We need the screw-on lid of a case for one 2 inch wafer. It keeps dust out, carries a spring that presses the wafer, and supports the next case. Heights are from the top of the tray's rim, up positive.

- **Tray:** the rim's flat top runs from 52.9 to 53.9 mm diameter. Below it is a 56 mm, 60 degree thread with eight starts and 12 mm lead, from -1.2 to -4.5 mm, ending at a shoulder.
- **Spring:** its 5.6 mm collar bears upward at +2.9 mm with 3 N. The bore is 2.2 mm through the 0.8 mm collar, then 3.2 mm for 0.8 mm. It must stay on, yet stand still while the lid turns. Its arms sweep to 25.7 mm radius.
- **Next case:** a socket 54.6 mm across and 3 mm deep, pressing with 20 N near its edge.

Hands may twist with 2 N·m. The wafer must show through. Washing is at 60 °C. Yearly need: 50,000.

Dust decides the form: an unpierced dish whose flat land meets the tray's rim all round. It is injection moulded in clear polycarbonate, on a core that unscrews from the thread, so the top stays whole.

The skirt is 4.2 mm deep, which leaves 0.3 mm above the tray's shoulder, so the land always seats first. Its wall is about 1.2 mm outside the thread, with eight faint lobes.

A raised panel, 54.2 mm across, fits the next case's socket. At 3.2 mm high it is taller than the socket is deep, so the load lands on the panel's top and goes down its wall to the rim.

The spring's collar bears on a small pad under the 1.6 mm ceiling. A 2.0 mm peg runs through the bore, and its shoulder stands 0.1 mm beyond the collar's length, so the spring turns freely. The 2.8 mm head would be an undercut; it is moulded as a 1.3 mm stud and staked once the spring is on.

The model, in OpenSCAD:

```openscad
// Cover. Mouth down, on z = 0; the top of the tray's rim, the brief's zero, is at z = 4.2.
// The head is drawn as staked; it is moulded as a stud 1.3 across and 2.3 high.

$fn = 144;

DRAFT = 1;
LEAN = tan(DRAFT);
WALL = 1.2;
PLATE = 1.5;
PLAY = 0.2;
EDGE_R = 0.3;
CORNER_R = 0.8;
// faint finger lobes round the skirt
LOBES = 8;
LOBE_H = 0.7;
FLANK_R = 42;
CREST_R = 21;
WAFER_D = 50.8;
POCKET_R = (WAFER_D + 1) / 2;
BODY_H = 9.3;
RIM_R = POCKET_R + WALL;
RIM_H = 1.2;
THREAD_D = 56;
THREAD_H = 3;
SKIRT_R = THREAD_D / 2 + WALL;
SKIRT_H = RIM_H + THREAD_H;
CLOSED_H = 14;
COVER_H = CLOSED_H - BODY_H + SKIRT_H;
STEP_H = COVER_H - SKIRT_H - PLATE;  // the raised panel's wall stands over the rim and carries the next case
PANEL_T = 1.6;
CEILING_Z = COVER_H - PANEL_T;
COLLAR_H = 0.8;
COLLAR_BORE = 2.2;
PAD_D = 4;  // the collar bears on this
PAD_H = 0.2;
PEG_D = COLLAR_BORE - PLAY;
PEG_H = COLLAR_H + PLAY / 2;  // up to its shoulder
HEAD_D = 2.8;  // staked on the shoulder, and sunk in the hub out of the wafer's reach
HEAD_H = 0.5;

EPS = 0.01;
ARC_STEPS = 6;

// The arc of radius r that rounds corner b between a and c.
function fillet(a, b, c, r) =
    let (
        u = (a - b) / norm(a - b),
        v = (c - b) / norm(c - b),
        half = acos(u * v) / 2,
        centre = b + (u + v) / norm(u + v) * r / sin(half),
        start = b + u * r / tan(half) - centre,
        from = atan2(start[1], start[0]),
        sweep = sign(cross(v, u)) * (180 - 2 * half)
    )
    [for (i = [0:ARC_STEPS])
        let (t = from + sweep * i / ARC_STEPS)
        centre + r * [cos(t), sin(t)]];

// The lobed outline, drawn in by inset; radius is to the flanks between the lobes.
module outline(radius, inset = 0) {
    crest = radius + LOBE_H;
    half_chord = crest * sin(180 / LOBES);
    flank_x = crest * cos(180 / LOBES) - sqrt(pow(FLANK_R, 2) - pow(half_chord, 2));
    offset(r = CREST_R - inset)
        intersection_for (i = [0:LOBES - 1])
            rotate((i + 0.5) * 360 / LOBES)
                translate([flank_x, 0])
                    circle(r = FLANK_R - CREST_R);
}

// A drafted disc with faint lobes, one on +X.
module lobed(radius, height, edge_r) {
    lean = height * LEAN;
    edge = fillet([0, 0], [lean, height], [lean + radius, height], edge_r);  // [inset, z]
    hull() {
        linear_extrude(height = EPS)
            outline(radius);
        for (p = edge)
            linear_extrude(height = p[1])
                outline(radius, p[0]);
    }
}

module panel() {
    z = SKIRT_H + PLATE;
    r = RIM_R + STEP_H * LEAN;
    foot = [r, z];
    top = [RIM_R, COVER_H];
    rotate_extrude()
        polygon(concat(
            [[0, z - EPS], [r + EDGE_R, z - EPS]],
            fillet([r + 1, z], foot, top, EDGE_R),
            fillet(foot, top, [0, COVER_H], EDGE_R),
            [[0, COVER_H]]
        ));
}

// thread, the land for the body's rim, ceiling
module hollow() {
    mouth = [THREAD_D / 2, -EPS];
    thread_end = [THREAD_D / 2, SKIRT_H];
    pocket_mouth = [POCKET_R + (CEILING_Z - SKIRT_H) * LEAN, SKIRT_H];
    pocket_end = [POCKET_R, CEILING_Z];
    centre = [0, CEILING_Z];
    rotate_extrude()
        polygon(concat(
            [[0, -EPS], mouth],
            fillet(mouth, thread_end, pocket_mouth, EDGE_R),
            fillet(thread_end, pocket_mouth, pocket_end, EDGE_R),
            fillet(pocket_mouth, pocket_end, centre, EDGE_R),
            [centre]
        ));
}

// pad, peg, head
module stud() {
    pad_z = CEILING_Z - PAD_H;
    peg_z = pad_z - PEG_H;
    translate([0, 0, pad_z])
        cylinder(d = PAD_D, h = PAD_H + EPS);
    translate([0, 0, peg_z - EPS])
        cylinder(d = PEG_D, h = PEG_H + 2 * EPS);
    translate([0, 0, peg_z - HEAD_H])
        cylinder(d = HEAD_D, h = HEAD_H);
}

module cover() {
    difference() {
        union() {
            lobed(SKIRT_R, SKIRT_H + PLATE, CORNER_R);
            panel();
        }
        hollow();
    }
    stud();
}

cover();
```
